An angle sensor reads a small magnet on the tail of a servo motor's shaft. The magnet needs a holder.

Heights count from the motor's rear face, outward positive.

- Shaft: 2 mm in diameter, ending at +1.5.
- Magnet: 6 mm across, 1.5 thick, magnetised across its diameter. Its outer face belongs at +3.1, 1.9 mm under the sensor's board.
- Motor: a 6 mm opening round the shaft, with a ball bearing at -2; above the face, a collar of 8.2 mm bore reaches +1.5.
- Speed: 5,100 rpm, reversing. The magnet must run true, and the holder must not divert its field.
- Quantity: 1,500 a year.

Steel would short-circuit the magnet's field, so the holder is brass, which also turns cleanly. Shaft bore and magnet seat are cut in one chucking; that keeps the magnet true to the shaft.

It has two diameters. A neck of 4.6 mm goes 1.5 mm down into the motor's 6 mm opening and stops 0.5 mm above the bearing. This gives the bond 3 mm of shaft, where the shaft alone stands only 1.5 mm out of the motor. From +0.7 the head widens to 7.6 mm, 0.3 mm clear of the collar all round.

The magnet seat is 6.05 mm across and 1.5 deep, so the magnet ends flush at +3.1 inside a wall of nearly 0.8 mm. The bore is 2.02 mm, with a 0.3 mm chamfer at the bottom to start it on the shaft. Magnet and shaft are both bonded.

The model, in FreeCAD:

```python
"""Magnet hub. Origin at the neck's lower end, 1.5 mm below the motor's rear face; z points outward."""

import FreeCAD as App
import Part
from FreeCAD import Vector

LEAD_IN = 0.3  # chamfer at the bottom of the shaft bore
MAGNET_T = 1.5
MAGNET_SEAT_D = 6.05
HUB_D = 7.6
HUB_BORE = 2.02
HUB_NECK_D = 4.6
HUB_NECK = 2.2
HUB_H = 4.6

hub = Part.makeCylinder(HUB_NECK_D / 2, HUB_NECK)
hub = hub.fuse(Part.makeCylinder(HUB_D / 2, HUB_H - HUB_NECK, Vector(0, 0, HUB_NECK))).removeSplitter()
hub = hub.cut(Part.makeCylinder(HUB_BORE / 2, HUB_H + 2, Vector(0, 0, -1)))
hub = hub.cut(Part.makeCylinder(MAGNET_SEAT_D / 2, MAGNET_T + 1, Vector(0, 0, HUB_H - MAGNET_T)))

bottom_edges = [e for e in hub.Edges if abs(e.CenterOfMass.z) < 1e-4]
bore_edge = min(bottom_edges, key=lambda e: e.Curve.Radius)
hub = hub.makeChamfer(LEAD_IN, [bore_edge])

result = hub
Part.show(result)
```
